- Carries the free end of a feed screw in a large machine tool. The screw's other end takes all the thrust.
- Screw: 80 mm diameter, about 2.3 to 2.5 m long between its shoulders, up to 95 kg, 300 rpm. One lies level, one hangs upright.
- Bearing: 6212 (60 x 110 x 22), already chosen, its inner ring pressed on the screw's end journal.
- Mounting face: a flat machined iron face parallel to the screw, 160 mm from its axis. Threads may be put anywhere in it.
- Room: 300 mm across the screw and 100 mm along it; 100 mm beyond the axis on the side away from the mounting face.
- Load: half the screw's weight, about 0.5 kN, across the axis.
- Oil mist and some fine chips.
- 12 a year.

The load is small; what matters is a bore that sits true at 160 from the face. With twelve a year I mill the bracket from a C45 block and blacken it, with no casting or weld to distort.

The bore is 110 H7 (110.000 to 110.035), drawn at 110.02, so that the 110 ring slides in it. The screw is held lengthwise at its other end, and a 2.5 m screw that warms by 10 K grows by 0.3 mm (2500 x 11.5e-6 x 10). The outer ring must slide with it. A light press, at 109.98, would hold the ring, and the growth would load the bearing endways. The bore goes right through the 60 thickness, so there is no shoulder to face and none for the ring to run against. The body is 160 wide and ends 80 beyond the axis, which leaves 25 mm round the bearing. Its far corners are rounded at 60 to follow the ring.

The foot is 280 wide and 40 thick. One M16 screw stands on each side, 110 from the axis, where a key reaches it past the body. Radii of 10 between foot and body suit an ordinary end mill. Half a kilonewton hardly stresses any of this; the thickness is there for a long bore and a steady foot.

The part in build123d (millimetres):

```python
"""Screw end bracket."""

import math
from functools import cache
from build123d import *

def both(half):
    return (-half, half)


CUT = Mode.SUBTRACT
EAST = (1, 0, 0)
NORTH = (0, 1, 0)
UP = (0, 0, 1)
CLEAR = {4: 4.5, 5: 5.5, 6: 6.6, 8: 9, 10: 11, 12: 13.5, 16: 17.5, 20: 22, 24: 26, 30: 33}  # ISO 273
CAP_HEAD = {4: (7, 3), 5: (8.5, 4), 6: (10, 5), 8: (13, 6), 10: (16, 8), 12: (18, 10), 16: (24, 14), 20: (30, 17), 24: (36, 19), 30: (45, 22)}  # ISO 4762: head, key
SLIDING = 0.02  # a bearing's outer ring in a bore to H7, which is 0 to 0.035 over 110
SCREW_HEIGHT = 160
END_BEARING = (60, 110, 22)  # 6212


def facing(at, way, x_way=None):
    """A place whose z axis points the given way: for a screw, out of the face that its head bears on."""
    return Location(Plane(at, x_dir=x_way or (NORTH if way[0] else EAST), z_dir=way))


def raised(places, by):
    return [place * Pos(0, 0, by) for place in places]


def outline(corners):
    """A face through the corners (u, v), or (u, v, radius) where they are rounded."""
    points, ends = [Vector(*corner[:2]) for corner in corners], []
    for k, corner in enumerate(corners):
        here, radius = points[k], corner[2] if len(corner) > 2 else 0
        back, ahead = (points[k - 1] - here).normalized(), (points[(k + 1) % len(points)] - here).normalized()
        half = math.radians(back.get_angle(ahead)) / 2
        reach = radius / math.tan(half)
        ends.append((here + back * reach, here + (back + ahead).normalized() * (radius / math.sin(half) - radius) if radius else None, here + ahead * reach))
    edges = []
    for k, (start, middle, end) in enumerate(ends):
        if (start - ends[k - 1][2]).length > 1e-6:
            edges.append(Edge.make_line(ends[k - 1][2], start))
        if middle is not None:
            edges.append(Edge.make_three_point_arc(start, middle, end))
    return Face(Wire(edges))


def prism(axis, section, span, mode=Mode.ADD):
    """Extrudes a section along "x" (drawn in y, z), "y" (x, z) or "z" (x, y) over the span."""
    low, high = sorted(span)
    plane, way = {"x": (Plane.YZ.offset(low), EAST), "y": (Plane.XZ.offset(-low), NORTH), "z": (Plane.XY.offset(low), UP)}[axis]
    add(Solid.extrude(plane * (outline(section) if isinstance(section, list) else section), Vector(way) * (high - low)), mode=mode)


def rod(places, d, span, mode=Mode.ADD):
    """A cylinder over the span of each place's z axis."""
    with Locations(*raised(places if isinstance(places, list) else [places], sum(span) / 2)):
        Cylinder(d / 2, abs(span[1] - span[0]), mode=mode)


def bore(places, d, span):
    rod(places, d, span, CUT)


def clear_holes(screws, d, grip, sunk=0):
    """Clearance holes under screws, with counterbores if the heads are sunk."""
    bore(screws, CLEAR[d], (0, -grip))
    if sunk:
        bore(screws, CAP_HEAD[d][0] + (2 if d < 20 else 4), (0, sunk))


END_BRACKET_SCREWS = [facing((x, 40 - SCREW_HEIGHT, 30), NORTH) for x in both(110)]


@cache
def make_screw_end_bracket():
    foot = 40 - SCREW_HEIGHT
    with BuildPart() as bracket:
        prism("z", [(-140, -SCREW_HEIGHT), (140, -SCREW_HEIGHT), (140, foot), (80, foot, 10), (80, 80, 60), (-80, 80, 60), (-80, foot, 10), (-140, foot)], (0, 60))
        bore(Pos(), END_BEARING[1] + SLIDING, (0, 60))  # the ring moves along it as the screw warms
        clear_holes(END_BRACKET_SCREWS, 16, 40)
    return bracket.part


result = make_screw_end_bracket()
```
